A round plastic hood covers the batteries on top of a flying camera dolly. It is lifted off at every battery change. Two of these brackets hold it, on opposite sides.

Datum: the hood's axis and the top of the deck.
- Deck: a flat plate of 155 mm radius, with M4 threads at radii of 133 and 147 mm.
- Hood: its wall leans inward by 5.8° going up. The inner face is at a radius of 172.2 mm where the screw passes, 31 mm above the deck.
- One M4 thumb screw comes from outside, square to the wall. Its thread must stay in the bracket and last for years of changes.
- The hood must slide down past the bracket without catching.
- Wind load: 25 N at the screw.
- Rain can reach it. 24 a year.

One strip of sheet with one bend joins deck and hood. I cut it from 2.28 mm 5052, which folds without cracking at an inside radius equal to its thickness.

The foot starts at a radius of 125 mm, takes two M4 screws through 4.5 mm holes, and reaches past the deck's rim to the hood. The leg then rises 46 mm, leaning inward by the same 5.8° as the wall and 0.45 mm inside it at the middle. The leg is flat and the hood round, which takes up 12²/(2 × 171.7) = 0.42 mm at the leg's edges, so only 0.03 mm is left there once the hood is down. Each millimetre of lift opens the gap by 0.1 mm, so the hood slides freely until it is almost home, and the thumb screw has little wall to pull in. A hood that comes out 0.1 mm tight in radius meets the edges 0.7 mm too high, and must be pressed down to bring its hole in line. A plastic hood this wide easily comes out that tight, so the bracket as drawn misses the need that the hood slide down without catching. The leg must stand 1 mm inside the wall at its middle, with HOOD_TAB_INSET = HOOD_WALL + 1. That leaves 1 − 0.42 = 0.58 mm at the edges, which the thumb screw can still pull the thin wall in by.

2.28 mm is too thin for a thread that is used at every battery change, so the leg has a 5.4 mm hole for a pressed-in clinch nut.

The strip is 24 mm wide. Beside a foot screw's hole, 25 N × 31 mm over 19.5 × 2.28²/6 = 16.9 mm³ gives 46 MPa, well under the yield of 5052-H32.

CAD program (build123d, mm):

```python
"""Hood tab. Stands on the deck (z = 0), about the hood's axis."""

import math
from build123d import *

CLEAR = {2.5: 2.7, 3: 3.4, 4: 4.5, 5: 5.5, 6: 6.6, 8: 9}
CLINCH = {3: (4.2, 6.3, 1.5), 4: (5.4, 7.9, 2)}
BRACKET_T = 2.28
DECK_T = 3.04
HOOD, HOOD_WALL, HOOD_Z = (177, 154, 226, 242, 34), 1.8, 4
HOOD_SCREW_Z, HOOD_TAB_W, HOOD_TAB_H, HOOD_TAB_SCREWS = 30, 24, 46, (133, 147)
UP = (0, 0, 0)
UNDER = (Align.CENTER, Align.CENTER, Align.MAX)
SIDES = (-1, 1)
CUT = Mode.SUBTRACT


def at(x=0, y=0, z=0, facing=UP):
    """A place on a face: its z axis points out of the material."""
    return Location((x, y, z), facing)


def bore(places, d, depth, lead=0):
    with Locations(*places):
        Cylinder(d / 2, depth, align=UNDER, mode=CUT)
        if lead:
            Cone(d / 2, d / 2 + lead, lead, align=UNDER, mode=CUT)


def figure(points, mode=Mode.ADD):
    """A polygon; a third number at a corner is its radius."""
    flat = [p[:2] for p in points]
    if sum(a[0] * b[1] - a[1] * b[0] for a, b in zip(flat, flat[1:] + flat[:1])) < 0:
        flat.reverse()
    face = Face(Wire.make_polygon(flat))
    for x, y, r in (p for p in points if len(p) == 3):
        face = face.fillet_2d(r, [face.vertices().sort_by_distance((x, y, 0))[0]])
    add(face, mode=mode)


def folded(path, t):
    """Section of a sheet of thickness t whose middle follows the path, with an inside radius of t."""
    spots = [Vector(p) for p in path]
    ways = [(b - a).normalized() for a, b in zip(spots, spots[1:])]
    faces = {1: [], -1: []}
    for k, spot in enumerate(spots):
        a, b = ways[max(k - 1, 0)], ways[min(k, len(ways) - 1)]
        mitre, turn = Vector(0, 0, 1).cross(a + b) / (1 + a.dot(b)), a.cross(b).Z
        for side in SIDES:
            p = spot + mitre * (side * t / 2)
            faces[side].append((p.X, p.Y, t if side * turn > 0 else 2 * t) if abs(turn) > 1e-6 else (p.X, p.Y))
    figure(faces[-1] + faces[1][::-1])


def dome_radius(shape, z):
    return shape[0] - (shape[0] - shape[1]) * z / shape[2]


def on_dome(shape, z, angle):
    lean = math.degrees(math.atan((shape[0] - shape[1]) / shape[2]))
    return Rot(0, 0, angle) * at(dome_radius(shape, z), 0, z, (0, 90 - lean, 0))


HOOD_SCREWS = [on_dome(HOOD, HOOD_SCREW_Z, angle) for angle in (0, 180)]
HOOD_TAB_INSET = HOOD_WALL + 0.45

leg = [(dome_radius(HOOD, z + DECK_T - HOOD_Z) - HOOD_TAB_INSET - BRACKET_T / 2, z) for z in (BRACKET_T / 2, HOOD_TAB_H)]
with BuildPart() as p:
    with BuildSketch(Plane.XZ):
        folded([(HOOD_TAB_SCREWS[0] - 8, BRACKET_T / 2), *leg], BRACKET_T)
    extrude(amount=HOOD_TAB_W / 2, both=True)
    bore([at(x, 0, BRACKET_T) for x in HOOD_TAB_SCREWS], CLEAR[4], BRACKET_T)
    bore([Pos(0, 0, HOOD_Z - DECK_T) * HOOD_SCREWS[0]], CLINCH[4][0], 8)

result = p.part
```
